This gear wheel turns a camera's neck. Datum: pan axis, z upward from the base's underside; angles from x; mm.
- Driven by a steel pinion of 10 teeth, module 0.5, 20°, shifted +0.3, at 36.75 centres, teeth at z 29 to 35. Up to 0.9 N m at the wheel, when someone pushes the neck round.
- Spindle flange 34 across, z 33 to 36.
- The neck's foot lies on top at z 36, with a peg 3 across and 1.8 long at radius 21.3, 210°. Three 2.2 screws from below at radius 21.3, at 30, 150 and 270°, pass through into the cover.
- A cable connector lies at z 36, between radius 18 and 35, and needs support from below.
- A fixed bearing tower, 28.6 across, rises inside to z 32.
- Two nylon shoes, 5.5 across, rub dry at radius 26.7 on a face at z 34, with 11 N each.
- A light switch at radius 32.15, 270°, with its beam just above z 26.5, must tell which half-turn the neck is in.
- Number needed: 2,000 a year.

Dry rubbing and fine teeth both point to acetal, moulded so that teeth, web and vane come in one shot.

The centres leave room for 136 teeth with 0.1 mm of play, a ratio of 13.6. At 34 mm pitch radius the teeth carry 0.9 / 0.034 = 26 N. Over 5 mm of width, with a form factor of 0.45, that is 26 / (5 x 0.5 x 0.45) = 23 MPa, which acetal bears.

The wheel is a shallow cup: a 2 mm web at z 34 to 36 and a toothed rim hanging to z 30. The hollow clears the bearing tower and gives the shoes a flat track. A 34.1 mm hole in the web centres it on the spindle's flange, and a hole for the peg takes the torque, so the three screws only clamp.

Under the rim a 1.5 mm vane runs round exactly half the circle. The switch is dark on one side of home and lit on the other.

The model, in CadQuery:

```python
"""Pan wheel."""

from math import acos, cos, degrees, pi, radians, sin, tan
import cadquery as cq

DRAFT = 0.6  # degrees, on the wall of the hollow
SMALL_CLEAR_D = 2.4
PEG_PLAY, ROOT_R = 0.15, 0.6  # at moulded pegs; at the roots of bosses and walls
MODULE, PRESSURE_ANGLE, BACKLASH = 0.5, 20, 0.06  # spur gears
FLANGE_D = 34
FLANGE_Z = (33, 36)
WHEEL_TEETH = 136
WHEEL_Z, WHEEL_WEB, WHEEL_RIM_R, WHEEL_SCREW_R = (30, 35), 2, 31.4, 21.3
VANE_T, VANE_Z = 1.5, 26.5  # it runs half round, so the sensor tells which way home lies
KEY_D, KEY_ANGLE = 3, 210  # peg that keys the wheel to the neck


def polar(r, angle):
    return r * cos(radians(angle)), r * sin(radians(angle))


def bolt_circle(r, count, first=0):
    return [polar(r, first + 360 * k / count) for k in range(count)]


WHEEL_SCREWS = bolt_circle(WHEEL_SCREW_R, 3, 30)


def gear_outline(workplane, teeth, module=MODULE):
    """Involute wheel with a tooth on +x."""
    pitch = module * teeth / 2
    base, tip, root = pitch * cos(radians(PRESSURE_ANGLE)), pitch + module, pitch - 1.25 * module
    thickness = pi * module / 2 - BACKLASH
    involute = lambda r: degrees(tan(acos(base / r)) - acos(base / r))
    half = lambda r: degrees(thickness / (2 * pitch)) + involute(pitch) - involute(r)
    step, middle = 360 / teeth, (root + tip) / 2
    outline = workplane.moveTo(*polar(root, -half(root)))
    for k in range(teeth):
        a = k * step
        if k:
            outline = outline.lineTo(*polar(root, a - half(root)))
        outline = (
            outline.threePointArc(polar(middle, a - half(middle)), polar(tip, a - half(tip)))
            .lineTo(*polar(tip, a + half(tip)))
            .threePointArc(polar(middle, a + half(middle)), polar(root, a + half(root)))
        )
    return outline.close()


web = FLANGE_Z[1] - WHEEL_WEB
gear = gear_outline(cq.Workplane("XY", origin=(0, 0, WHEEL_Z[0])), WHEEL_TEETH).extrude(WHEEL_Z[1] - WHEEL_Z[0])
disc = cq.Workplane("XY", origin=(0, 0, web)).circle(WHEEL_RIM_R + 0.6).extrude(WHEEL_WEB)
hollow = (
    cq.Workplane("XY", origin=(0, 0, WHEEL_Z[0]))
    .circle(WHEEL_RIM_R)
    .extrude(web - WHEEL_Z[0], taper=DRAFT)
    .faces(">Z")
    .edges()
    .fillet(ROOT_R / 2)
)
vane = (
    cq.Workplane("YZ")
    .polyline([
        (WHEEL_RIM_R, WHEEL_Z[0]),
        (WHEEL_RIM_R + 0.1, VANE_Z),
        (WHEEL_RIM_R + VANE_T - 0.1, VANE_Z),
        (WHEEL_RIM_R + VANE_T, WHEEL_Z[0]),
    ])
    .close()
    .revolve(180, (0, 0, 0), (0, 1, 0))
)
holes = (
    cq.Workplane("XY", origin=(0, 0, web))
    .circle((FLANGE_D + 0.1) / 2)
    .extrude(WHEEL_WEB)
    .pushPoints(WHEEL_SCREWS)
    .circle(SMALL_CLEAR_D / 2)
    .extrude(WHEEL_WEB)
    .pushPoints([polar(WHEEL_SCREW_R, KEY_ANGLE)])
    .circle((KEY_D + PEG_PLAY) / 2)
    .extrude(WHEEL_WEB)
)

result = gear.union(disc).cut(hollow).union(vane).cut(holes)
```
